- Upper bearing of a micro servo's output shaft, beside the horn.
- Seat: Ø7 H7 bore in an aluminium cover, 2 mm deep from its open lower end (datum). At 2 mm a lip with a Ø5.5 hole closes it. The bearing goes in from below.
- Shaft: hardened, ground journal, Ø4.98. Its Ø6.2 collar runs 0.05 mm under the datum and pushes upward when the horn is pulled.
- Worst radial load: 365 N at stall, for about a second. Speed: 84 rpm at most, in both directions, greased once for life.
- Dusty surroundings.
- Quantity: 6,000 a year.

High load and low speed suit a plain bearing. A ball bearing that fits here would bear only about 120 N. On a nominal 5 × 2 mm the bush sees 365 / 10 = 37 MPa, which phosphor bronze takes at this speed.

It is turned from bar as a plain ring, 2 mm long to fill the seat. The outside is 7.025, which grips the cover by 0.025. The bore is 5.00 and gives the journal 0.02 of play; it must be pressed in on a mandrel so that the grip doesn't close it.

The upper outer edge has a 0.15 chamfer to start the press fit. A 0.1 chamfer at the lower end of the bore clears the corner between journal and collar. The lower face is left wide enough to take the collar's thrust.

CAD program (CadQuery, mm):

```python
"""Upper bush."""

import cadquery as cq

LEAD_IN = 0.15
BUSH_GRIP = 0.025
UPPER_BUSH = {"bore": 5, "outside": 7, "length": 2}  # 365 N at stall with the horn's load, 37 MPa; a ball bearing that fits the boss would bear 120 N
BORE_LEAD_IN = 0.1

bush = (
    cq.Workplane("XY")
    .circle((UPPER_BUSH["outside"] + BUSH_GRIP) / 2)
    .extrude(UPPER_BUSH["length"])
    .faces(">Z")
    .edges()
    .chamfer(LEAD_IN)
    .faces(">Z")
    .workplane()
    .hole(UPPER_BUSH["bore"])
    .faces("<Z")
    .edges(cq.selectors.RadiusNthSelector(0))
    .chamfer(BORE_LEAD_IN)
)

result = bush
```
